Everything in a robot's two-finger gripper is fixed to this part. Coordinates run across and along the hand, from the wrist horn's face on its axis. An 18 mm lug holds the part by M3 screws at (±5, 6.5), above a foot that ends at 2.5. The servo stands behind on four M3 posts at x = -20.75 and 28.25, y = 21 and 31. Its 13 mm collar at (13.75, 26) enters the part and must shift 0.5 mm either way; its case lies 1.1 mm behind. An M3 screw at (-13.75, 26) carries a crank in front, and M3 pivots for the guide links lie at (±5, 45). The fingers move in the part's own plane: shut, they come down to y = 50.5; open, their inner edges slope from x = ±38.7 at y = 24 to ±30 at y = 43. Load at the lug: 0.15 N m. Yearly need: 1,500.

All the interfaces lie in one plane, so a flat plate carries them: 2 mm aluminium 5052-H32, laser-cut and anodised black. At the lug's screws the section is (18 - 6.4) x 2 mm, and 0.15 N m bends it to about 20 MPa.

From 18 mm at the lug the outline widens into two wings, 21 mm high, that reach 4 mm past the posts. It then tapers to 16 mm at y = 50, just under the shut fingers. The wings end at x = -24.75 and 32.25, inside the open ones.

The collar's hole is 14 mm, which gives the servo its 0.5 mm. The crank's screw comes from behind and is countersunk, because a pan head of 2.4 mm would hit the servo's case. The posts' screws are countersunk in the front. The guide links' pivot holes are reamed to 3.1 mm in a jig, since their places set how parallel the fingers stay.

CAD program (FreeCAD, mm):

```python
"""Palm plate. Its front is on top; y runs along the hand."""

import FreeCAD as App
import Part
from FreeCAD import Vector

SHEET = 2
CLEAR = {2: 2.2, 2.5: 2.7, 3: 3.2, 4: 4.3}  # close clearance holes, by thread
SERVO_L = 40
SERVO_AXIS = 10
SERVO_MID = SERVO_AXIS - SERVO_L / 2
FLANGE_PITCH = 49
FLANGE_ACROSS = 10
COLLAR_D = 13
FOOT_DISC_T = 2.5
LUG_W = 18
LUG_SCREW_PITCH, LUG_SCREW_H = 10, 6.5
MODULE = 1.25
TEETH = 22
GEAR_X, GEAR_H = MODULE * TEETH / 2, 26
LINK_X = 5
LINK_H = 45
PALM_TOP, PALM_TOP_W, PALM_WAIST_W, PALM_WING_H, PALM_WING_RIM = 50, 16, 36, 21, 4
COLLAR_HOLE = COLLAR_D + 1  # leaves the servo free to be shifted into mesh
PALM_HOLE, PALM_HOLE_H, PALM_CORNER, COUNTERSINK = 7, 14, 2, 6.3  # countersink for ISO 7046 M3
PIN_HOLE = 3.1
PIN_PITCH = 2.54


def grid(dx, dy, x=0, y=0):
    return [(x + i * dx / 2, y + j * dy / 2) for i in (-1, 1) for j in (-1, 1)]


def row(count, x=0, y=0, pitch=PIN_PITCH):
    return [(x + (k - (count - 1) / 2) * pitch, y) for k in range(count)]


def holes(diameter, points):
    """Cylinders for round holes through the sheet."""
    return [Part.makeCylinder(diameter / 2, SHEET + 2, Vector(x, y, -1)) for x, y in points]


def countersink(x, y, z, direction):
    """A 90 degree cone that narrows from z along the direction."""
    return Part.makeCone(COUNTERSINK / 2, 0, COUNTERSINK / 2, Vector(x, y, z), direction)


GRIP_POSTS = grid(FLANGE_PITCH, FLANGE_ACROSS, GEAR_X + SERVO_MID, GEAR_H)

low, high = GEAR_H - PALM_WING_H / 2, GEAR_H + PALM_WING_H / 2
left, right = GRIP_POSTS[0][0] - PALM_WING_RIM, GRIP_POSTS[-1][0] + PALM_WING_RIM
side = lambda s, end: [(s * LUG_W / 2, FOOT_DISC_T), (s * LUG_W / 2, LUG_SCREW_H - 1), (s * PALM_WAIST_W / 2, low), (end, low),
                       (end, high), (s * PALM_WAIST_W / 2, high), (s * PALM_TOP_W / 2, PALM_TOP)]

points = [Vector(x, y, 0) for x, y in side(1, right) + side(-1, left)[::-1]]
outline = Part.Face(Part.makePolygon(points + points[:1]))
palm = outline.extrude(Vector(0, 0, SHEET))
corners = [e for e in palm.Edges
           if e.BoundBox.ZLength > SHEET / 2 and e.CenterOfMass.y > FOOT_DISC_T + 1]
palm = palm.makeFillet(PALM_CORNER, corners)

palm = palm.cut(
    holes(PALM_HOLE, [(0, PALM_HOLE_H)])
    + holes(COLLAR_HOLE, [(GEAR_X, GEAR_H)])
    + holes(CLEAR[3], row(2, 0, LUG_SCREW_H, LUG_SCREW_PITCH))
    + holes(PIN_HOLE, row(2, 0, LINK_H, 2 * LINK_X))
    + holes(CLEAR[3], GRIP_POSTS + [(-GEAR_X, GEAR_H)])
)
sinks = [countersink(x, y, SHEET, Vector(0, 0, -1)) for x, y in GRIP_POSTS]
sinks.append(countersink(-GEAR_X, GEAR_H, 0, Vector(0, 0, 1)))  # the idle crank's screw comes from behind
palm = palm.cut(sinks)

result = palm
Part.show(result)
```
